- Closes the back of a 230 V charging socket, holds five contacts against the plug's push, and insulates their wire ends.
- Datum: socket axis on the housing's rear face; x sideways, y up, z toward the plug.
- Three power ways, 11.4 mm bore, at (0, 0) and (±16, 0); two pilot ways, 6.9 mm, at (±8, 11.2). Their mouths are flared by 0.35 mm.
- Contacts: rear shoulders at z 4. Crimped barrels, 7.5 and 3.5 mm thick, run back to z -10. The wires are threaded through before crimping.
- Two soft plugs at (±8, -13.9) end at z 0 and must stay in.
- Screw bosses: (±19.5, -11.25) and (0, 17). A moulding stub, 2.6 mm, at (0, -24).
- Must pass a 59 mm wall hole with a flat at y 22.2.
- Plug pushed with 100 N.
- At least 6.3 mm creepage between power and pilots.
- 2,000 a year.

Creepage shapes this cap. Between the mouths of a power and a pilot way there are only 13.8 - 5.7 - 3.5 - 0.7 = 3.9 mm, short of the 6.3 mm asked. So a 4 mm spigot enters each way, and the path becomes 3.9 + 2 x 4 = 11.9 mm. The same spigots stop the contacts' shoulders.

- **Material:** PA6-GF30 V0, injection moulded; it insulates, resists flame and stays stiff under the 100 N push.
- **Bores:** 7.8 and 3.8 mm at the narrow end, so the cap slides down the wires and over the finished crimps.
- **Shrouds:** 11 mm long behind the plate. They end at z -13.5, 3.5 mm beyond the barrels.
- **Plate:** 2.5 mm thick, 55.8 mm across with its flat at y 21.4, so it passes the wall's hole. It covers the two soft plugs, and a 4 mm hole clears the stub.
- **Screws:** three, in 3.3 mm holes.

The part in CadQuery (millimetres):

```python
"""Contact cap. Its spigots trap the contacts' collars deep in their ways; it keeps the plugs in the two empty ways, and shrouds the crimps."""

from math import radians, sqrt, tan
import cadquery as cq

DRAFT, FINE_DRAFT = 1, 0.6  # degrees
WALL = 2.5
ROOT_R = 0.6
SEAT_R = 0.3
GATE_POST_D = 2.6
SOCKET_GATE_AT = (0, -24)
WELL_D = 51.8
WELL_FLAT = 18.9
POWER_WAYS = {"L": (-16, 0), "PE": (0, 0), "N": (16, 0)}  # IEC 62196-2
PILOT_WAYS = {"CP": (-8, 11.2), "PP": (8, 11.2)}  # IEC 62196-2: CP beside the line, PP beside the neutral
POWER = {"tube": 13.8, "pin": 6, "sleeve": 8.2, "room": 8.9, "collar": 11, "barrel": 7.5, "wire": 4.6, "ring": (8.5, 1.5), "groove": (8.9, 2)}  # diameters of a way, and its O-ring
PILOT = {"tube": 9.3, "pin": 3, "sleeve": 4.7, "room": 5.4, "collar": 6.5, "barrel": 3.5, "wire": 1.5, "ring": (5, 1), "groove": (5.2, 1.5)}
SPIGOT_L = 4  # the cap enters each way behind its collar, for over 11 of creepage between the ways
SHROUD_L = 11  # on the contact cap, round the crimps
CAP_SCREWS = [(-19.5, -11.25), (19.5, -11.25), (0, 17)]


def slope(length, angle=DRAFT):
    return abs(length) * tan(radians(angle))


def flatted(radius, flat):
    """A circle with a flat on top."""
    x = sqrt(radius**2 - flat**2)
    return cq.Workplane("XY").moveTo(-x, flat).threePointArc((0, -radius), (x, flat)).close()


def turned(*profile):
    """A solid of revolution about z, through points (radius, z)."""
    return cq.Workplane("XZ").polyline(profile).close().revolve(360, (0, 0, 0), (0, 1, 0))


def boss(d, root, tip, angle=DRAFT):
    """A drafted round boss or core pin along z, d across at its tip."""
    return turned((0, root), (d / 2 + slope(tip - root, angle), root), (d / 2, tip), (0, tip))


def roots(solid, level):
    """The round inside corners where bosses stand on the flat face at that height."""
    return solid.edges("%CIRCLE").filter(lambda e: abs(e.Center().z - level) < 0.01 and e.radius() < WELL_D / 4)


cap = flatted(WELL_D / 2 + 2, WELL_FLAT + 2.5).extrude(-WALL)
for way, places in ((POWER, POWER_WAYS.values()), (PILOT, PILOT_WAYS.values())):
    shroud = boss(way["barrel"] + 3.4, -WALL, -WALL - SHROUD_L)
    spigot = boss(way["collar"] + 0.1, 0, SPIGOT_L, FINE_DRAFT)
    bore = boss(way["barrel"] + 0.3, SPIGOT_L, -WALL - SHROUD_L, FINE_DRAFT)
    for x, y in places:
        cap = (
            cap.union(shroud.translate((x, y, 0)))
            .union(spigot.translate((x, y, 0)))
            .cut(bore.translate((x, y, 0)))
        )
cap = roots(cap, -WALL).fillet(ROOT_R)
cap = roots(cap, 0).fillet(SEAT_R)
cap = cap.cut(cq.Workplane("XY").pushPoints(CAP_SCREWS).circle(3.3 / 2).extrude(-WALL))
# clears the housing's gate
cap = cap.cut(cq.Workplane("XY").pushPoints([SOCKET_GATE_AT]).circle(GATE_POST_D / 2 + 0.7).extrude(-WALL))

result = cap
```
